The control panel of a portable welding tractor closes a 122 × 70 mm opening in a hood, on a foam gasket squeezed to 1 mm. From the opening's centre, in mm (x; y), the hood has M3 threads at ±61.5; ±37.5. Six potentiometers with M7 bushes, 5 mm long, stand at 24.5 and -32.5; 24, 0 and -24. M6 toggles come at -53.5; 24 and 0, an M7 push switch at -53.5; -24, and a 6.6 mm button at -4.5; 24. There are 3 mm lamps at 6.5; 29.5, 24 and 18.5, and at -15.5; 29.5 and 24. Displays behind red panes need 18 × 16 mm of view at 45.5; 24, 0 and -24, and 24 × 16 mm at -4.5; 0 and -24. Gloves, dust and spatter are normal; 300 a year.

All openings lie in one flat face, so the laser cuts the whole panel in one pass, and a changed layout costs no tool. Aluminium 5052 doesn't rust where the light paint is scratched.

The thickness is 1.5 mm. With a 2 mm nut that uses 3.5 mm of the potentiometers' 5 mm bushes.

The outline of 135 × 85 mm laps the hood's opening by 6.5 mm at the sides and 7.5 mm at top and bottom. That is the gasket's seat and leaves room for the four screws. Corners have a radius of 4 mm.

Bushes get 0.2 mm of clearance, so six potentiometers soldered to one board still enter together. Display openings are 18.5 × 16.5 and 24.5 × 16.5 mm, with 1.5 mm corners; the panes are bonded behind them.

CAD program (build123d, mm):

```python
"""Panel."""

from build123d import *

PANEL_SIZE = (135, 85)
PANEL_T = 1.5
ROWS = (24, 0, -24)
PANEL_SCREWS = [(x, y) for x in (-61.5, 61.5) for y in (-37.5, 37.5)]
SMALL_WINDOW = (18.5, 16.5)
LARGE_WINDOW = (24.5, 16.5)
SMALL_WINDOWS, LARGE_WINDOWS = [(45.5, y) for y in ROWS], [(-4.5, y) for y in ROWS[1:]]
KNOBS = [(x, y) for x in (24.5, -32.5) for y in ROWS]
TOGGLES, PUSH_AT, BUTTON_AT = [(-53.5, y) for y in ROWS[:2]], (-53.5, ROWS[2]), (-4.5, ROWS[0])
LAMPS = [(6.5, 29.5), (6.5, 24), (6.5, 18.5), (-15.5, 29.5), (-15.5, 24)]
CLEARANCE = {3: 3.4, 4: 4.5, 5: 5.5, 6: 6.6, 8: 9}
CUT = Mode.SUBTRACT


def panel_holes():
    """The panel's round holes: x, y and diameter."""
    holes = [(PANEL_SCREWS, CLEARANCE[3]), (KNOBS, 7.2), (TOGGLES, 6.2), ([PUSH_AT, BUTTON_AT], 7.2), (LAMPS, 3.2)]
    return [(x, y, d) for places, d in holes for x, y in places]


with BuildPart() as panel:
    with BuildSketch():
        RectangleRounded(*PANEL_SIZE, 4)
        for size, places in ((SMALL_WINDOW, SMALL_WINDOWS), (LARGE_WINDOW, LARGE_WINDOWS)):
            with Locations(*places):
                RectangleRounded(*size, 1.5, mode=CUT)
        for x, y, d in panel_holes():
            with Locations((x, y)):
                Circle(d / 2, mode=CUT)
    extrude(amount=-PANEL_T)

result = panel.part
```
